This tray carries a microplate inside a reader and presents it outside to a hand or robot.

Datum: centre of the plate's seat; x right, y rearwards.

- Plate 127.76 x 85.48 mm, lifted in from above; well centres to ±53 x ±35 mm are also read from below.
- A sprung bolt, 9.8 mm wide, on x = 62 pushes the plate's rear right corner. Its spring bears at y = 122. Its 5 mm peg passes down at y = 101 and moves 2.5 mm forward, 3.5 mm back.
- Linear carriage below at (0, 125): M3 threads, 15 x 20 mm. Belt clamp: M3 threads at (±8, 162.4).
- M5 shipping screw enters at (30, 90).
- Hand load: 10 N down, 180 mm ahead of the carriage's centre.
- Chamber mouth: x ±76. Behind y = 131, motor spacers fill x below -25; an idler screw reaches (64, 151).
- 55 °C; wiped with 70% ethanol; 400 a year.

The plate needs a repeatable seat that is open underneath, on an arm held only at its rear. One piece milled from 10 mm 6061-T6 gives both without joints, and hard anodising resists the sliding bolt.

The nest is 128.4 x 86.2 mm and 6 mm deep, with a 1 mm lead-in. Round 8 mm reliefs keep the plate's corners off the cutter's radii. A 116 x 78 mm window clears the outer well centres by more than 3 mm and leaves a 4 mm thick ledge. A 40 mm wide notch, front and rear, admits fingers or a gripper.

The bolt runs in a 10 mm channel, which thins the right-hand rail. If that rail took the whole hand load, 10 N x 93 mm / 114 mm³ = 8 MPa, far below yield.

At 145 mm wide, the tray has 3.5 mm each side in the mouth. Its tail narrows to x = -22 on the left to pass the motor's spacers, and slants on the right to miss the idler screw.

The part in FreeCAD (millimetres):

```python
"""Carrier. x and y as in the brief; z = 0 is the underside, 4 mm below the plate's seat."""

import math
import FreeCAD as App
import Part
from FreeCAD import Vector

Z = Vector(0, 0, 1)
SIDES = (-1, 1)
CLEAR = {2.5: 2.9, 3: 3.4, 4: 4.5, 5: 5.5}  # clearance holes
NEST, NEST_FLOOR, CARRIER_T, CARRIER_HALF = (128.4, 86.2), 4, 10, 72.5  # SBS nest
REACH = 125
BLOCK_HOLES = [(a * 7.5, b * 10) for a in SIDES for b in SIDES]
X_BELT_Y = 26
PULLEY_R = 20 / math.pi
BOLT_X = 62
BOLT_PEG_Y = 101
BOLT_SEAT = 106
BOLT_SPRING = 16
BOLT_TRAVEL = 3.5
BOLT_REACH = 2.5  # past a nominal plate; one 0.5 smaller with corners of R4.8 takes 2
LOCK = (30, 90)
CLAMP_HOLES = [(s * 8, -5) for s in SIDES]

X_CLAMP = App.Placement(Vector(0, REACH + X_BELT_Y + PULLEY_R, 0), App.Rotation(Z, 180))


def round_upright(solid, r):
    edges = [e for e in solid.Edges if abs(e.Vertexes[0].Z - e.Vertexes[-1].Z) > 0.01]
    return solid.makeFillet(r, edges)


def box(x0, x1, y0, y1, z0, z1, r=0):
    """A block between those planes, its upright corners rounded by r."""
    block = Part.makeBox(x1 - x0, y1 - y0, z1 - z0, Vector(x0, y0, z0))
    return round_upright(block, r) if r else block


def holes(points, d, depth):
    return [Part.makeCylinder(d / 2, depth, Vector(*p), -Z) for p in points]


def prism(corners, start, end, r=0):
    points = [Vector(a, b, start) for a, b in corners]
    outline = Part.Face(Part.makePolygon(points + points[:1]))
    solid = outline.extrude(Vector(0, 0, end - start))
    return round_upright(solid, r) if r else solid


x, y, half, tail = NEST[0] / 2, NEST[1] / 2, CARRIER_HALF, REACH + X_BELT_Y + 17
carrier = prism([(-half, -55), (half, -55), (half, 130), (20, tail), (-22, tail), (-22, 110), (-half, 55)], 0, CARRIER_T, 6)
carrier = carrier.cut(box(-x, x, -y, y, NEST_FLOOR, CARRIER_T))
rim = [
    e for e in carrier.Edges
    if e.CenterOfMass.z > CARRIER_T - 0.01
    and abs(e.CenterOfMass.x) < x + 0.1
    and abs(e.CenterOfMass.y) < y + 0.1
]
carrier = carrier.makeChamfer(1, rim)

cuts = holes([(a * (x - 1.5), b * (y - 1.5), CARRIER_T) for a in SIDES for b in SIDES], 8, CARRIER_T - NEST_FLOOR)
cuts.append(box(-20, 20, -65, 62, NEST_FLOOR, CARRIER_T, 6))  # room for fingers or a gripper
cuts.append(box(-58, 58, -39, 39, 0, NEST_FLOOR, 6))
cuts.append(box(BOLT_X - 5, BOLT_X + 5, 31, BOLT_SEAT + BOLT_SPRING, NEST_FLOOR, CARRIER_T, 2.5))

slot_y = BOLT_PEG_Y + (BOLT_TRAVEL - BOLT_REACH) / 2
slot_half = (BOLT_TRAVEL + BOLT_REACH - 0.2) / 2
slot_r = 5.2 / 2
low, high = slot_y - slot_half, slot_y + slot_half
slot = Part.Wire([
    Part.LineSegment(Vector(BOLT_X + slot_r, low, 0), Vector(BOLT_X + slot_r, high, 0)).toShape(),
    Part.Arc(Vector(BOLT_X + slot_r, high, 0), Vector(BOLT_X, high + slot_r, 0), Vector(BOLT_X - slot_r, high, 0)).toShape(),
    Part.LineSegment(Vector(BOLT_X - slot_r, high, 0), Vector(BOLT_X - slot_r, low, 0)).toShape(),
    Part.Arc(Vector(BOLT_X - slot_r, low, 0), Vector(BOLT_X, low - slot_r, 0), Vector(BOLT_X + slot_r, low, 0)).toShape(),
])
cuts.append(Part.Face(slot).extrude(Vector(0, 0, NEST_FLOOR)))

screws = [(a, REACH + b, CARRIER_T) for a, b in BLOCK_HOLES]
screws += [X_CLAMP.multVec(Vector(*h, CARRIER_T)) for h in CLAMP_HOLES]
cuts += holes(screws, CLEAR[3], CARRIER_T)
cuts += holes(screws, 6, CARRIER_T - 5)
cuts += holes([(*LOCK, CARRIER_T)], CLEAR[5], CARRIER_T)

for tool in cuts:
    carrier = carrier.cut(tool)

result = carrier.removeSplitter()
Part.show(result)
```
